Six 3.2 mm PTFE tubes enter a measuring glass through one soft PTFE stopper. I need the piece between the screw cap and the tubes' ferrules: it has to close all six on their tubes and press them on the stopper at once.

Take the stopper's top face as z 0 and the neck's axis as centre. The ferrules stand on a 13 mm circle, 60 degrees apart. Each has a 5.2 mm body up to z 1, then a 60 degree cone that narrows to 3.6 mm. Each needs about 50 N. The GL32 cap is open, with a 20 mm aperture, and its thread crests leave 29.5 mm. Every millimetre of height costs a millimetre of cap thread.

The piece must not touch the stopper, or the ferrules lose their load. DMF vapour reaches it. Two glasses per machine make 100 a year.

The cap pushes at the edge and the ferrules push back near the middle with 300 N in all, so this is a small plate in bending. A plastic one would creep and let the seals go slack. I use 304 stainless, 3 mm thick and 29 mm across, which passes the cap's thread crests.

The weakest section runs through two opposite seats. If the cap bears only at the rim, the moment there is 150 x 9.2 - 100 x 5.6 = 820 N mm. On a section 18.6 mm wide and 3 mm thick that is about 30 MPa, well below yield.

The underside has six 60 degree seats, 5.2 mm at the mouth, which match the ferrules' cones. Each ends in a 3.4 mm hole that clears the tube. The plate therefore rests on the cones alone, with its lower face 1 mm above the stopper. The blank is laser-cut, and the seats are drilled and coned on the mill, because a laser can't cut a cone.

CAD program (build123d, mm):

```python
"""Ferrule plate. Lies under the cap, and on nothing but the six ferrules' cones: its tapered seats close them on their tubes and press them on the stopper, each with about 50 N.

z = 0 is the plate's lower face, which lies 1 above the stopper's top face."""

from build123d import *

UP = (Align.CENTER, Align.CENTER, Align.MIN)
GL32 = (32, 22, 41, 24, 20)
RIM_UNDER = 3  # the plate is so much less across than the neck's thread, and passes the crests of the GL32 cap (29.5)
FERRULE_D = 5.2
FERRULE_ANGLE = 60
FERRULE_PLATE_T, FERRULE_WAY = 3, 3.4  # the plate's seats have the ferrules' cone, and end in a hole that clears the tube


def lifted(places, height):
    return [place * Pos(0, 0, height) for place in places]


def behind(places, depth):
    """The same places on the far face of a wall, looking the other way."""
    return [place * Pos(0, 0, -depth) * Rot(180, 0, 0) for place in places]


def around(place, radius, count, start=45):
    return [place * Rot(0, 0, start + 360 * k / count) * Pos(radius, 0, 0) for k in range(count)]


def disc(d, z0, z1, places=(Location(),), mode=Mode.ADD):
    with Locations(*lifted(places, z0)):
        Cylinder(d / 2, z1 - z0, align=UP, mode=mode)


METER_PORTS = around(Location(), 6.5, 6, 0)

with BuildPart() as plate:
    disc(GL32[0] - RIM_UNDER, 0, FERRULE_PLATE_T)
    with Locations(*behind(METER_PORTS, 0)):
        CounterSinkHole(FERRULE_WAY / 2, FERRULE_D / 2, counter_sink_angle=FERRULE_ANGLE)

result = plate.part
```
